The shaft joins a propeller and the rotor's cap to the bearings of a direct-drive aircraft motor. Heights in mm from the motor's mounting face.

- Bearings with 6 mm bores, at heights 3 to 8 and 26 to 31, inner rings 8.9 outside. The rotor must slide out by hand for service.
- From below, an M3 screw with a 9 mm washer clamps both inner rings and the spacer between them against the shaft.
- Rotor cap: bore 7.00, from height 34.5 to 41, pressed on.
- Propeller: hub bore 6.1, 13 high, standing on the cap. Above it come a 1.6 washer and an M6 locknut 9.1 high.
- Loads: 62 N upward, 1.5 N m, up to 11,250 rpm.
- Dry outdoor air. Yearly need: 8,000.

Bearing journals and a thread on one axis call for a turned part. Stainless 420 can be hardened and resists damp; journal and cap seat are ground afterwards.

The journal is 5.99 mm, so it slides in 6 mm rings. It starts at height 3.5, half a millimetre inside the lower ring, so the washer bears on the ring and not on the shaft's end. The M3 thread there is 7.5 mm deep.

An 8.5 mm collar fills the space from the upper ring to the cap. Being smaller than 8.9 mm, it touches the inner ring only. The cap's seat is 7.03 mm, a 0.03 mm press.

The propeller nut squeezes hub and cap against the same collar. To pass 1.5 N m by friction at about 7 mm radius it needs 1,500 / (0.2 x 7), or 1.1 kN, which is light work for M6. The thread starts 2 mm below the hub's top and ends 4.3 mm above the nut. The top has a 2.5 mm blind hole.

CAD program (FreeCAD, mm):

```python
"""Motor shaft."""

import FreeCAD as App
import Part
from FreeCAD import Vector

TUBE_TOP = 31
BEARING_ID = 6
SHAFT_PRESS = 0.03
JOURNAL = BEARING_ID - 0.01  # g6: the bell slides out by hand; the end screw clamps both inner rings and their spacer against the collar
CAP_CEILING = 34.5
PROP_Z = 41
SHAFT_D = 6
SHAFT_FOOT = 3.5
SHAFT_TOP = 69
COLLAR_D, CAP_BORE, END_THREAD, TIP_HOLE = 8.5, 7, 7.5, (2.5, 4)


def profile(points):
    """A half section of (radius, height), to revolve about z."""
    corners = [Vector(radius, 0, height) for radius, height in points]
    return Part.Face(Part.makePolygon(corners + corners[:1]))


r, journal, seat, collar = SHAFT_D / 2, JOURNAL / 2, (CAP_BORE + SHAFT_PRESS) / 2, COLLAR_D / 2
tapped, tip_r, tip_floor = SHAFT_FOOT + END_THREAD, TIP_HOLE[0] / 2, SHAFT_TOP - TIP_HOLE[1]
shaft = profile([(0, tapped + 2.75), (1.25, tapped + 2), (1.25, tapped), (1.5, tapped), (1.5, SHAFT_FOOT + 0.3), (1.8, SHAFT_FOOT),
                 (journal - 0.3, SHAFT_FOOT), (journal, SHAFT_FOOT + 0.3), (journal, TUBE_TOP), (collar, TUBE_TOP), (collar, CAP_CEILING),
                 (seat, CAP_CEILING), (seat, PROP_Z - 1), (r, PROP_Z - 0.5), (r, SHAFT_TOP - 0.7), (r - 0.7, SHAFT_TOP),
                 (tip_r + 0.25, SHAFT_TOP), (tip_r, SHAFT_TOP - 0.25), (tip_r, tip_floor), (0, tip_floor - 0.75)]).revolve(Vector(0, 0, 0), Vector(0, 0, 1), 360)

result = shaft
Part.show(result)
```
